A field robot's lidar must look down on the row ahead from the roof. Origin: on the flat roof; x across, y forward, z up.

- Roof: 8.7 mm holes at (±64, ±46), with M6 clinch nuts pressed in from below. Free area: x ±235, y -135 to 85.
- Lidar: 103 mm round base, 0.85 kg. Its base's centre is at z 86, and its axis leans 12 degrees forward.
- The base has a central 1/4-20 thread, 9 mm deep, and two holes for 4 mm pins, 88.9 mm apart across the robot.
- Four 4.2 x 13 tapping screws go into the part at z 36: two from above at (±36, 64), two from the sides at (±72, 0).
- The lidar must keep its angle through jolts of 2 g and seasons of sun, rain and dust.
- Five a year, so no tooling.

Five a year and a slanted seat point to printing. ASA stands sun and rain better than most filaments. The part is printed upright, in one piece.

A 150 x 140 mm base, 12 mm thick, carries a 134 mm round body that narrows toward the tilted seat. Under the lidar lies a 116 mm collar, 9 mm thick. Its underside slopes, so it prints without support.

The lidar's cap screw comes from below through a 14.5 mm bore and clamps the lidar to a steel sleeve 18 mm long. One inch long, it reaches 7.4 mm into the lidar. Two 4.2 mm holes, 6 mm deep, hold the pins that stop it from turning.

Plastic creeps under a tight screw. The four roof holes are therefore 12.3 mm, for steel sleeves 8 mm high that take the clamping force. The sleeves are 12 mm wide because they stand over the roof's 8.7 mm holes: sleeves of 8 mm would find no footing there, and their flanges would press on the plastic. The flanges are 15 mm wide and 1 mm thick, and lie in 15.5 mm counterbores.

Without a sleeve, the lidar's screw could work loose as the plastic creeps. Its sleeve is 10 mm wide, with a 14 mm flange 1 mm thick at its lower end, in a 10.3 mm hole. The 14.5 mm bore ends flat, 17 mm below the seat, for that flange. This end overhangs by 2.1 mm in printing, and is scraped flat afterwards.

All five sleeves are filed until their shanks are 0.1 mm shorter than the printed plastic round them. The flanges then hold the plastic without play, and the steel still takes the screws' force.

Two side bosses and a front ledge have pilot holes for tapping screws.

CAD program (FreeCAD, mm):

```python
"""Pedestal."""

import FreeCAD as App
import Part
from FreeCAD import Vector

SIDES = (1, -1)  # right, left; or front, rear
PEDESTAL_BASE = (150, 140, 12)
PEDESTAL_H = 86
LIDAR_TILT = 12
PEDESTAL_SCREWS, PEDESTAL_SEAT = [(a * 64, b * 46) for a in SIDES for b in SIDES], 8
BOSS_X, BOSS_H, LEDGE = 72, 36, (88, 70, 36)  # side bosses, and the front ledge's width, reach and height; the pedestal is printed in one piece
LEDGE_SCREWS, LIDAR_COLLAR, COLLAR_DEEP = [(s * 36, 64) for s in SIDES], 116, 9
LIDAR_PINS = 88.9
LIDAR_GRIP, LIDAR_SLEEVE, LIDAR_FLANGE = 18, 10, 14  # the steel sleeve on the lidar's screw: its length, and the widths of shank and flange


def rounded_box(size, r, corner):
    """A box with rounded upright edges."""
    box = Part.makeBox(*size, corner)
    return box.makeFillet(r, [e for e in box.Edges if e.BoundBox.ZLength > 1])


def holes(d, points, z, height):
    """Upright cylinders to drill with, from z up."""
    return [Part.makeCylinder(d / 2, height, Vector(x, y, z)) for x, y in points]


LIDAR_SEAT = App.Placement(Vector(0, 0, PEDESTAL_H), App.Rotation(Vector(1, 0, 0), -LIDAR_TILT))
seat = LIDAR_SEAT.toMatrix()

base = rounded_box(PEDESTAL_BASE, 14, Vector(-PEDESTAL_BASE[0] / 2, -PEDESTAL_BASE[1] / 2, 0))
base = base.makeChamfer(2, [e for e in base.Edges if e.CenterOfMass.z > PEDESTAL_BASE[2] - 0.01])

drum = Part.makeCylinder(67, 43, Vector(0, 0, 1))
shoulder = Part.makeCone(67, 61, 10, Vector(0, 0, 44))
neck = Part.makeLoft([
    Part.Wire(Part.makeCircle(59, Vector(0, 0, 54))),
    Part.Wire(Part.makeCircle(54)).transformed(seat),
], True)

ledge = rounded_box(LEDGE, 4, Vector(-LEDGE[0] / 2, 0, 0))

bosses = Part.makeBox(2 * BOSS_X, 28, BOSS_H + 13, Vector(-BOSS_X, -14, 1))
bosses = bosses.makeFillet(13, [
    e for e in bosses.Edges
    if e.BoundBox.XLength > 1 and e.CenterOfMass.z > BOSS_H
])

# the collar under the lidar, sloped below for printing
slope = Part.makeCone(LIDAR_COLLAR / 2 - 8, LIDAR_COLLAR / 2, 16, Vector(0, 0, -COLLAR_DEEP - 16))
collar = Part.makeCylinder(LIDAR_COLLAR / 2, COLLAR_DEEP, Vector(0, 0, -COLLAR_DEEP))

pedestal = base
for part in (drum, shoulder, neck, ledge, bosses, slope.transformed(seat), collar.transformed(seat)):
    pedestal = pedestal.fuse(part).removeSplitter()

drills = holes(3.4, LEDGE_SCREWS, LEDGE[2] - 16, 16)
for s in SIDES:
    drills.append(Part.makeCylinder(1.7, 16, Vector(s * BOSS_X, 0, BOSS_H), Vector(-s, 0, 0)))
drills += holes(12.3, PEDESTAL_SCREWS, -1, PEDESTAL_BASE[2] + 2)  # for steel sleeves that stand on the roof, round its 8.7 mm holes
drills += holes(15.5, PEDESTAL_SCREWS, PEDESTAL_SEAT - 1, 6)

# the lidar's 1/4-20 cap screw in its sleeve, and its two pins
lidar_drills = holes(LIDAR_SLEEVE + 0.3, [(0, 0)], -PEDESTAL_H, 2 * PEDESTAL_H)
lidar_drills += holes(LIDAR_FLANGE + 0.5, [(0, 0)], 1 - LIDAR_GRIP - 2 * PEDESTAL_H, 2 * PEDESTAL_H)
lidar_drills += holes(4.2, [(s * LIDAR_PINS / 2, 0) for s in SIDES], -6, 6)
drills += [d.transformed(seat) for d in lidar_drills]

for drill in drills:
    pedestal = pedestal.cut(drill)

result = pedestal.removeSplitter()
Part.show(result)
```
